This plate closes the base of a desktop robot arm. A servo hangs beneath it and a turntable runs on a thrust bearing above it. Datum: turning axis, plate underside at z = 0.

- Servo: face at z = 0; four M2 threads at x = -9.4 and 16, y = ±9.4. Screw heads are 4 mm across and 1.6 mm high.
- Servo horn: 21 mm across, rising to z = 5.85 and turning.
- Bearing washer: 55 × 78 mm, 1 mm thick, underside at z = 2.15 whatever the stock's thickness.
- Turntable: underside at z = 6.15, radius 42 mm. It is screwed to the horn through a shim, nominally 0.3 mm thick and picked from 0.1 to 0.5 mm to fill the gap.
- Five M3 posts below, at radius 46.3 mm, the first at 180°, then every 72°.
- A 3.7 mm peg from below at (43, 0) steadies a board carrier.
- Load: 48 N down on one side of the bearing, while the servo is pulled up with 42 N.
- Indoor use; 400 a year.

The bearing's height above the servo is the size that matters. I rout the plate from 4 mm phenolic laminate, which needs no tooling at 400 a year, and set the groove's floor from the underside. The servo bears on that same face, so variation in the sheet drops out. The floor is 2.15 mm thick, and the groove has 0.3 mm of play on each diameter of the washer.

A 22 mm hole clears the horn. Round it, a recess 43 mm across and 0.6 mm deep sinks the servo's screw heads, which then stay 1.15 mm under the turntable.

The upward pull presses the servo against the plate, so its four screws don't carry it. The body is a disc of 41.5 mm radius, just outside the groove, with five lugs reaching out to the posts and a round one for the 4 mm peg hole.

The model, in build123d:

```python
"""Top plate."""

import math
from build123d import *

M2_CLOSE = 2.2
M3_CLEAR = 3.4
STATION = 25.4  # from the output to the second hole pattern
MOUNT = 9.4  # half the square of mounting holes round each pattern
HORN_H = 5.85
RING_R, RING_INNER_R, RING_T, ROOT_R, TIP_R = 41.5, 32, 2, 2, 1
POSTS, POST_R, POST_LUG_R, POST_LUG_W = 5, 46.3, 51, 9.5
STANDOFF_L = 40
PLATE_T = 4
HORN_WAY = 22
SHIM_T = 0.3
RECESS_D, RECESS_DEPTH = 43, 0.6  # sinks the servo's screw heads clear of the turntable
THRUST_BORE, THRUST_D, THRUST_T, RACE_T, RACE_PLAY = 55, 78, 3, 1, 0.3  # AXK 5578 with AS 5578 washers
PLATE_Z = RING_T + STANDOFF_L
DISC_Z = PLATE_Z + HORN_H + SHIM_T
RACE_Z = DISC_Z - THRUST_T - RACE_T
MAST_X = 43
PEG_HOLE = 4
SIDES = (-1, 1)


def polar(radius, angle):
    return radius * math.cos(math.radians(angle)), radius * math.sin(math.radians(angle))


POST_ANGLES = [180 + 360 * k / POSTS for k in range(POSTS)]
POST_SPOTS = [polar(POST_R, a) for a in POST_ANGLES]
BASE_SERVO_HOLES = [(x, side * MOUNT) for x in (-MOUNT, STATION - MOUNT) for side in SIDES]


def corners(sketch, inner, outer):
    """The vertices of a sketch that lie between two radii."""
    return [v for v in sketch.vertices() if inner < math.hypot(v.X, v.Y) < outer]


def post_lugs():
    """A lug for each standoff, and a round one for the mast of the board carrier."""
    with BuildSketch(mode=Mode.PRIVATE) as lugs:
        with PolarLocations(POST_LUG_R, POSTS, POST_ANGLES[0]):
            Rectangle(POST_LUG_R - RING_INNER_R - 2, POST_LUG_W, align=(Align.MAX, Align.CENTER))
        with Locations((MAST_X, 0)):
            Circle(POST_LUG_W / 2)
    return lugs.sketch


def ring_roots(outline):
    """Where the lugs meet the rim."""
    return corners(outline, RING_R - 0.01, RING_R + 0.01)


def race_groove():
    with BuildSketch(mode=Mode.PRIVATE) as groove:
        Circle((THRUST_D + RACE_PLAY) / 2)
        Circle((THRUST_BORE - RACE_PLAY) / 2, mode=Mode.SUBTRACT)
    return groove.sketch


with BuildPart() as plate:
    with BuildSketch() as outline:
        Circle(RING_R)
        add(post_lugs())
        fillet(corners(outline, POST_LUG_R, 2 * POST_LUG_R), TIP_R)
        fillet(ring_roots(outline), ROOT_R)
    extrude(amount=PLATE_T)
    with BuildSketch(Plane.XY.offset(RACE_Z - PLATE_Z)):
        add(race_groove())
    extrude(amount=PLATE_T, mode=Mode.SUBTRACT)
    with Locations((0, 0, PLATE_T)):
        CounterBoreHole(HORN_WAY / 2, RECESS_D / 2, RECESS_DEPTH)
    with Locations(*POST_SPOTS):
        Hole(M3_CLEAR / 2)
    with Locations(*BASE_SERVO_HOLES):
        Hole(M2_CLOSE / 2)
    with Locations((MAST_X, 0)):
        Hole(PEG_HOLE / 2)

result = plate.part
```
